- Connects a pipe stub to the flat case of a vacuum gate valve and gives the gate a face to seal on. Each valve has two, on opposite walls: 800 a year.
- Datum: inner face of the case wall, on the port's axis; outward is positive.
- Case: 304 sheet from 0 to +2.5 mm with a 68.2 mm hole. Its outside is flat over a width of 86 mm.
- Pipe stub: 304, 50.8 mm bore, 56 mm outside, ending at +9 mm.
- Gate: an O-ring of 3.53 mm cord on a 57.1 mm mean diameter. It needs a flat at -0.5 mm, which in the finished case is 22.5 ±0.04 mm from the opposite wall.
- Wheels roll on the case wall, never nearer than 35.3 mm to the port's centreline.
- The gate presses with up to 1,050 N, 250,000 times.
- Clear bore at least 50 mm; 1e-8 mbar; 150 °C bake; no particles.

The seat must be true to 0.04 mm in a sheet case that welding will distort. So the ring carries its own seat, which is faced and lapped after welding. A seat turned to its finished height of 0.5 mm would leave nothing to take off: if welding drew it outward, it couldn't be brought to 22.5 ±0.04 mm. So I turn the seat 1 mm high; the extra 0.5 mm comes off in the welded case.

I turn it from 304, the same steel as the case and stub it is welded to. The seat runs from 50.8 to 63 mm diameter, leaving at least 1.1 mm on both sides of the O-ring's cord. Once lapped it stands 0.5 mm proud, and its edge is 2.5 mm inside the weld at the 68 mm spigot, so the lap touches the seat and not the bead. The spigot ends flush with the wall and stays inside the wheel tracks.

Outside, an 83 mm skirt rests on 7.4 mm of sheet all round and sets the ring's height and squareness for welding. A 45° cone leads up to a recess 56.2 mm wide and 1.5 mm deep, which centres the stub. The 50.8 mm bore continues the stub's without a step. Electropolishing follows the welding.

The part in OpenSCAD (millimetres):

```openscad
// Port ring.

$fn = 192;

BORE = 50.8;
NECK_D = 56;
SKIRT_D = 83;
SKIRT_LAND = 1.5;
SKIRT_CONE = 6.5;
// spigots of the welded joints
SPIGOT_D = 68;
REGISTER = 1.5;
WELD_FIT = 0.2;
// the seat stands clear of its weld, and is faced and lapped in the welded body to its height over the wheel tracks
SEAT_D = 63;
SEAT_H = 0.5;
// turned on top of that height, to come off in the welded body
SEAT_STOCK = 0.5;
WALL = 2.5;
RING_H = WALL + SKIRT_LAND + SKIRT_CONE;

// From the inside of the case wall; its underside is the seat.
module port_ring_outline() {
    neck = (NECK_D + WELD_FIT) / 2;
    skirt = SKIRT_D / 2;
    polygon([
        [BORE / 2, -SEAT_H - SEAT_STOCK],
        [SEAT_D / 2, -SEAT_H - SEAT_STOCK],
        [SEAT_D / 2, 0],
        [SPIGOT_D / 2, 0],
        [SPIGOT_D / 2, WALL],
        [skirt, WALL],
        [skirt, WALL + SKIRT_LAND],
        [skirt - SKIRT_CONE, RING_H],
        [neck, RING_H],
        [neck, RING_H - REGISTER],
        [BORE / 2, RING_H - REGISTER]
    ]);
}

rotate_extrude()
    port_ring_outline();
```
